An arm of a small walking robot hangs on one servo's output; this part ties that servo to the torso. One shape serves both sides, 4,000 a year. Datum: shoulder axis on the servo's outer face; x outward, y fore and aft, z up, mm.

- Servo: 20 wide, from z 10 to -30. Boss 13 wide, 1 proud. Pilot holes for 2 mm screws at z -20.5, y ±7, and z -27.5, y 0. Behind, its 6 mm stub lies in a 6.8 mm hole in a tab of the deck, x -42.25 to -43.25, which backs it in a stall.
- Arm: 20 mm horn from x 1.25, bracket from x 5.25 outward.
- Deck: top at z 18, M2 holes at x -4.5, y ±15.
- Torso walls: inner faces at y ±20.25, up to z 17; 3.7 mm holes at x -5.5, z -26, reached only from outside. Their top edges are folded in under the deck, down to z 16, and slotted for the deck's bolts, so that each wall can slide 0.5 fore and aft.
- Deck and walls end at x -0.3, cut in one flat with their bolt holes; otherwise they scatter by up to 0.5.
- A battery plug is tied on at y 13.5, on the left side only; it fills x -1.25 to 12.25, z -31 to -39.
- Load: 1.67 N m about the axis or tipping it.

The tipping load decides the form. A flat 1 mm wall would let the arm nod, so I fold a 12 mm flange along each side and make it a channel. It is laser-cut and bent from 5052-H32 aluminium.

The neighbours scatter, so the part gets one datum only: two bolts through its roof, which lies over the deck on 6 mm spacers. Everything else has play. The flanges stand 0.2 mm inside the torso walls, and the roof's down-turned lip ends 0.5 mm above the deck. A wall that lies 0.5 mm too far in is pushed back by 0.3 mm, which its slots allow while the roof's bolts are still loose.

Nobody can hold a nut inside the torso, so each flange has a 4.2 mm hole for an M2.5 clinch nut. Its screw floats in the wall's 3.7 mm hole and is tightened last, where the mount happens to lie.

The servo's boss passes a 14 mm hole, and three screws hold the case. Its stub has 0.4 mm of play all round in the deck's tab, which may lie 0.5 mm off; the screws' 2.2 mm holes give the other 0.1 mm, so these screws are tightened only once the roof's bolts are. The battery plug's tie needs one hole, and only on the left; a second one across the middle keeps the part symmetrical, so its blank can be bent with either face up.

The model, in build123d:

```python
"""Shoulder mount. Outer face on z = 0, y up from the shoulder axis; the top is folded in, and its lip down toward the deck. A flange on each side makes the wall a channel.
The brief's x is 1 - z here, its y lies along x, and its z is y. SHOULDER_Z and the other heights count from the robot's hips, 71 below the shoulder axis;
TORSO_HALF and the other places across count from the robot's middle, 57.5 inside the servo's outer face."""

import math
from build123d import *

SHEET = 1
BEND_R = 1
KNUCKLE = SHEET + BEND_R  # what a square bend takes from each outside size
RELIEF = 1.2
CORNER_R = 1
SCREW_HOLE = 2.2  # clears M2 and the 2 mm self-tapping screws
SERVO_H = 40.5
SERVO_FACE = SERVO_H / 2
BOSS_D = 13
HORN_R = 7  # half the distance between the servo's paired pilot holes
MOUNT_NEAR, MOUNT_FAR = 20.5, 27.5  # rows of pilot holes in both faces of the case
TRIANGLE = [(MOUNT_NEAR, -HORN_R), (MOUNT_NEAR, HORN_R), (MOUNT_FAR, 0)]
SHOULDER_Z = 71
TORSO_HALF = 57.5
DECK_Z = 89
MOUNT_TOP, MOUNT_IN, MOUNT_LOW, MOUNT_HALF = 96, 42, 40, 21
MOUNT_SLOT = (48.3, 24)
MOUNT_FLANGE, MOUNT_FLANGE_TOP, FLANGE_BOLT = 12, 84, (52, 45)  # inside each torso plate, and screwed to it
MOUNT_PLAY, MOUNT_LIP_GAP = 0.2, 0.5  # from each flange to its torso plate, and from the lip to the deck
CLINCH_HOLE = 4.2
PLUG_TIE_AT = (13.5, 43.5)  # the hole for the battery plug's tie
SHOULDER_BOLTS = [(53, -15), (53, 15)]
TIE_HOLE = 3.2


def edge_of(face, at, toward):
    """Where a bend leaves a flat: a plane on the flat with its origin at `at` and y pointing off the edge."""
    x, y = toward
    return Plane(face.from_local_coords((*at, 0)), face.x_dir * y - face.y_dir * x, face.z_dir)


def fold(edge, angle, *spans):
    """Adds a bend along each span of the edge, upward if the angle is positive, and gives the plane of the flange beyond."""
    centre = edge.from_local_coords((0, 0, KNUCKLE if angle > 0 else -BEND_R))
    axis = Axis(centre, edge.x_dir * math.copysign(1, angle))
    for start, end in spans:
        section = Face(Wire.make_polygon([edge.from_local_coords(p) for p in ((start, 0, 0), (end, 0, 0), (end, 0, SHEET), (start, 0, SHEET))]))
        revolve(section, axis, abs(angle))
    turn = Axis((0, 0, 0), axis.direction)
    return Plane(centre + (edge.origin - centre).rotate(turn, abs(angle)), edge.x_dir, edge.z_dir.rotate(turn, abs(angle)))


def outline(*corners, mode=Mode.ADD):
    """Adds a polygon to the sketch; a third number rounds that corner."""
    face = Face(Wire.make_polygon([c[:2] for c in corners]))
    for x, y, radius in (c for c in corners if len(c) > 2):
        face = face.fillet_2d(radius, [face.vertices().sort_by_distance((x, y, 0))[0]])
    add(face if face.normal_at().Z > 0 else -face, mode=mode)


def mirrored(half):
    """The corners of one half, followed by those of the other."""
    return [*half, *[(-x, *rest) for x, *rest in reversed(half) if x]]


def holes(places, d=SCREW_HOLE):
    with Locations(*places):
        Circle(d / 2, mode=Mode.SUBTRACT)


top, low, side = MOUNT_TOP - SHOULDER_Z - KNUCKLE, MOUNT_LOW - SHOULDER_Z, TORSO_HALF + SHEET
across, x, high = side - MOUNT_IN - 2 * KNUCKLE, SERVO_FACE - MOUNT_PLAY - KNUCKLE, MOUNT_FLANGE_TOP - SHOULDER_Z
with BuildPart() as mount:
    with BuildSketch():
        outline(*mirrored([(x, low), (x, high + RELIEF), (MOUNT_HALF, high + RELIEF, CORNER_R), (MOUNT_HALF, top)]))
        holes(mirrored([(x, high + RELIEF / 2)]), RELIEF)
        holes([(0, 0)], BOSS_D + 1)
        holes([(b, -a) for a, b in TRIANGLE])
        holes(mirrored([(PLUG_TIE_AT[0], PLUG_TIE_AT[1] - SHOULDER_Z)]), TIE_HOLE)
    extrude(amount=SHEET)
    for s in (1, -1):
        with BuildSketch(fold(edge_of(Plane.XY, (s * x, 0), (s, 0)), 90, (-s * low, -s * high))):
            outline((-s * low, 0), (-s * low, MOUNT_FLANGE - KNUCKLE, 2), (-s * high, MOUNT_FLANGE - KNUCKLE, 2), (-s * high, 0))
            holes([(-s * (FLANGE_BOLT[1] - SHOULDER_Z), side - KNUCKLE - FLANGE_BOLT[0])], CLINCH_HOLE)
        extrude(amount=SHEET)
    roof = fold(edge_of(Plane.XY, (0, top), (0, 1)), 90, (-MOUNT_HALF, MOUNT_HALF))
    with BuildSketch(roof):
        Rectangle(2 * MOUNT_HALF, across, align=(Align.CENTER, Align.MIN))
        holes([(y, side - KNUCKLE - x) for x, y in SHOULDER_BOLTS])
        with Locations((0, side - KNUCKLE - MOUNT_SLOT[0])):
            SlotOverall(MOUNT_SLOT[1], SCREW_HOLE, mode=Mode.SUBTRACT)
    extrude(amount=SHEET)
    with BuildSketch(fold(edge_of(roof, (0, across), (0, 1)), 90, (-MOUNT_HALF, MOUNT_HALF))):
        outline(*mirrored([(MOUNT_HALF, 0), (MOUNT_HALF, MOUNT_TOP - DECK_Z - MOUNT_LIP_GAP - KNUCKLE, CORNER_R)]))
    extrude(amount=SHEET)

result = mount.part
```
